- Holds a camera's adjustable mounting plate off an upright on a robot arm.
- Datum: on the upright's front face, midway between its two M4 threads; y up.
- Behind: a flat face 56 mm wide, with M4 threads at y = ±20 on the centre line, 6 mm deep.
- In front: the camera's plate, 56 by 61 and 10 mm thick, which slides up and down flat against this part. Four M4 screws, 16 mm long, pass its slots at x = ±21, y = ±14. Its back must lie 10 mm ahead of the upright.
- The plate comes off from the front while this part stays.
- Load: camera, lens and plate, 0.35 kg, at up to 143 m/s²: 50 N.
- Annual need: 3,000.

Plate of 10 mm already has the thickness that the neighbours ask for, so each block is sawn from it, 56 by 61 mm, and drilled, with no faces to mill. At that size it backs the whole camera plate.

The two screws into the upright go in from the front. Their 4 mm heads lie in counterbores 8 wide and 4.4 deep, so that the plate slides over them. Under the heads 5.6 mm remains, and an M4 by 10 screw then has 4.4 mm of thread in the upright.

The four threads for the plate go right through. The 16 mm screws lose 10 in the plate and hold by 6, one and a half diameters in 6061, far more than 50 N needs. The block is tumbled.

The model, in CadQuery:

```python
"""Spacer block. Drawn flat, its front face up."""

import cadquery as cq

CLEAR = {3: 3.4, 4: 4.5, 6: 6.6, 8: 9}

UPRIGHT_W = 56
BLOCK_T = 10
BLOCK_Z = (16, 77)
HEIGHT_SLOT_Y = 21
HEIGHT_SCREWS_Z = (-14, 14)
BLOCK_SCREWS_Z = (-20, 20)

BLOCK_H = BLOCK_Z[1] - BLOCK_Z[0]

block = (
    cq.Workplane("XY")
    .box(UPRIGHT_W, BLOCK_H, BLOCK_T, centered=(True, True, False))
    # screws into the upright
    .faces(">Z")
    .workplane(origin=(0, 0, BLOCK_T))
    .pushPoints([(0, z) for z in BLOCK_SCREWS_Z])
    .cboreHole(CLEAR[4], 8, 4.4)
    # height screws
    .faces(">Z")
    .workplane(origin=(0, 0, BLOCK_T))
    .pushPoints([(x, z) for x in (-HEIGHT_SLOT_Y, HEIGHT_SLOT_Y) for z in HEIGHT_SCREWS_Z])
    .hole(4)
)

result = block
```
